Design the rear end of a small drawer that catches about 145 g of ground coffee. Take the drawer's underside as z = 0 and the rear ends of its sides as x = 0. The sides are 5 mm thick, 112.5 mm apart over their outer faces, and reach from z = 3 to 60.5 mm. The floor is 3 mm thick, as wide as the drawer, and also ends at x = 0. When the drawer is pushed shut, this piece's two outer corners meet a curved wall 4 mm behind the sides' ends and stop it. The opening in the case is 114 × 62 mm. Coffee touches the inner face, and humidity varies with the seasons. Two drawers per grinder make 3,000 pieces a year.

The piece joins three thin boards and takes the knock when the drawer shuts. I make it of beech, 8 mm thick: 4 mm stands behind the sides' ends to reach the wall, and 4 mm reaches in between them.

That inner half is 102.5 mm wide and starts 3 mm up, so the sides and floor each lap into a 4 mm rebate. The rebates square the drawer as it is glued and give each joint two faces instead of a butt end. The closing knock passes from the outer half straight into the ends of the sides, not into the glue alone.

All the steps are straight and open, so a router cuts them in one setting. The wood stays bare, as coffee lies against it. At 112.5 × 60.5 mm the back leaves 0.75 mm at each side and 1.5 mm above for swelling.

The model, in FreeCAD:

```python
"""Drawer back. Here x = 0 is its inner face and x runs to the rear, so the sides and floor end at x = 4; z = 0 is the drawer's underside."""

import FreeCAD as App
import Part
from FreeCAD import Vector

CASE_H = 131
BAY_W = 114
SHELF_T = 7
PLAY, HEADROOM = 0.75, 1.5  # at each side, and for the beech to swell
DRAWER_W, DRAWER_H = BAY_W - 2 * PLAY, (CASE_H - SHELF_T) / 2 - HEADROOM
DRAWER_BACK_T = 8
SIDE_T, FLOOR_T, REBATE = 5, 3, 4
thickness = DRAWER_BACK_T

end = Part.makeBox(
    thickness - REBATE, DRAWER_W, DRAWER_H,
    Vector(REBATE, -DRAWER_W / 2, 0),
)
tongue = Part.makeBox(
    REBATE, DRAWER_W - 2 * SIDE_T, DRAWER_H - FLOOR_T,
    Vector(0, -DRAWER_W / 2 + SIDE_T, FLOOR_T),
)

result = end.fuse(tongue).removeSplitter()
Part.show(result)
```
